Design the cover that keeps dirt and dripping water away from the stem seals of a hand-operated valve, which stands for years in damp pump houses where oil and grease also get about; it sits on a fixed brass gland and closes round a 19.92 mm stem that turns some 13 times in each direction about once a year, while the seals below hold the water pressure. Measured up from the top face of the gland's 46 mm rim, the gland has a 36 mm diameter groove from 0 to 3 mm and a 38 mm head from there to 8 mm, both cut by two spanner flats 32 mm apart, while the stem is round up to 20 mm and the handwheel's hub begins at 28 mm. With the wheel off, a fitter must pull off and refit the cover by hand, and 5,000 are needed yearly.

Nothing but dirt and drips pushes on this cover, so one soft moulding can hold itself on and seal the stem. Nitrile rubber stands the oil and grease.

A bead inside the skirt, 36 mm in bore, snaps under the 38 mm head. It has to spread only 2 mm to pass, which a hand can manage. Above it the skirt's bore is 37 mm, so it also grips the head.

The spanner flats leave gaps inside the skirt. The skirt's flat foot closes them: it is 42.5 mm across and rests on the 46 mm rim all the way round.

At the stem the bore is 19.52 mm, a light press of 0.2 mm a side, since the stem must turn in it. This sleeve stands 3 mm above the roof, so water lying there doesn't reach the gap at the stem. 

The cap is compression moulded on a stepped plug. The bead stands in only 0.5 mm, so the rubber stretches off.

The part in build123d (millimetres):

```python
"""Dust cap."""

from build123d import *

RELIEF_W = 3
STEM_D = 20
PLAY = 0.08
GLAND_RIM = 3
CAP_D = 42.5
HEAD_TOP = 11
CAP_GROOVE_D = 36
CAP_T = 2.5
CAP_BORE = 37
GRIP = 0.4
SHAFT_D = STEM_D - PLAY


def turned(points, plane=Plane.XZ, axis=Axis.Z):
    """A body of revolution from its (radius, height) corners."""
    with BuildPart() as part:
        with BuildSketch(plane):
            Polygon(*points, align=None)
        revolve(axis=axis)
    return part.part


inner, skirt, roof = (SHAFT_D - GRIP) / 2, CAP_BORE / 2, HEAD_TOP - GLAND_RIM
top, bead = roof + CAP_T, CAP_GROOVE_D / 2
with BuildPart() as part:
    add(turned([(bead + 0.5, 0), (CAP_D / 2, 0), (CAP_D / 2 - 0.3, top), (inner + CAP_T, top), (inner + CAP_T - 0.5, top + 3),
                (inner, top + 3), (inner, roof), (skirt, roof), (skirt, RELIEF_W), (bead, RELIEF_W - 0.3), (bead, 1)]))
    fillet(part.edges().filter_by(GeomType.CIRCLE).filter_by_position(Axis.Z, top - 0.01, top + 0.01), 1)

result = part.part
```
